A refrigerator's evaporator stands on the roof, and its air has to cross the insulation between the chamber's ceiling and the roof, once on the way up and once on the way down. Take the ceiling sheet's upper face as datum: the roof's underside is 81.8 mm and its top face 82.4 mm above it, with an opening of 260.4 × 60.4 mm. Above the roof the passage enters an opening of about 265 × 65 mm in the evaporator's foam housing. In the ceiling, the return air comes through a field of slots 248 × 50 mm with 81 cm² open, and the supply air leaves by a hole of 257 × 57 mm; neither may be covered. Liquid foam rises round the passage during manufacture and must stay out of it. It carries damp air at about +2 to +14 °C, and 4,000 are needed a year, two for each cabinet.

The passage must stay open while foam rises round it and must not lead heat from the roof into the chamber. PVC conducts far less than sheet metal and does not rust in damp air.

The section is the same from end to end, so I saw it from flat duct, 260 × 60 mm outside with a 1.5 mm wall. It passes the roof opening with 0.2 mm to spare on each side. Its bore of 257 × 57 mm matches the supply hole and clears the slot field by 3.5 mm or more. That is 146 cm² against 81 cm² in the slots, so the duct is not the narrow place in the return path.

The wall is too weak to keep the passage open by itself while the foam rises. Taken as a strip held at its corners, the 257 mm side under only 0.1 bar (0.01 MPa) of foam pressure would be stressed to 0.01 × 257² / (2 × 1.5²) = 147 MPa, about three times what PVC bears, and the roof's edge does not stop it from bending inward. So each cabinet is foamed with a removable core of 256 × 56 mm in each duct. The core goes in from above and reaches 98 mm down, to the ceiling; its lip of 270 × 70 mm rests on the duct's upper end, as it would otherwise slip through the supply hole. The walls can close in only until they lie against the core, which leaves at least 256 × 56 mm, or 143 cm², when it is drawn out of the set foam.

At 98.4 mm long it stands on the ceiling, where sealant closes the joint, and rises 16 mm above the roof. The upstand reaches into the evaporator housing and keeps any water lying on the roof from running into the chamber.

The model, in CadQuery:

```python
"""Duct."""

import cadquery as cq

BASE, ROOF = 145, 1855
SHEET = 0.6
OPEN_H = 1544
MID = (BASE + ROOF) / 2
FLOOR = MID - OPEN_H / 2
WALL = FLOOR - BASE
DUCT_W = 260
DUCT_D = 60
DUCT_T = 1.5  # too thin for the foam's pressure alone: a core of 256 x 56 fills the duct until the foam has set
UPSTAND = 16  # of the duct above the roof

result = (
    cq.Workplane("XY")
    .rect(DUCT_W, DUCT_D)
    .rect(DUCT_W - 2 * DUCT_T, DUCT_D - 2 * DUCT_T)
    .extrude(WALL - SHEET + UPSTAND)
)
```
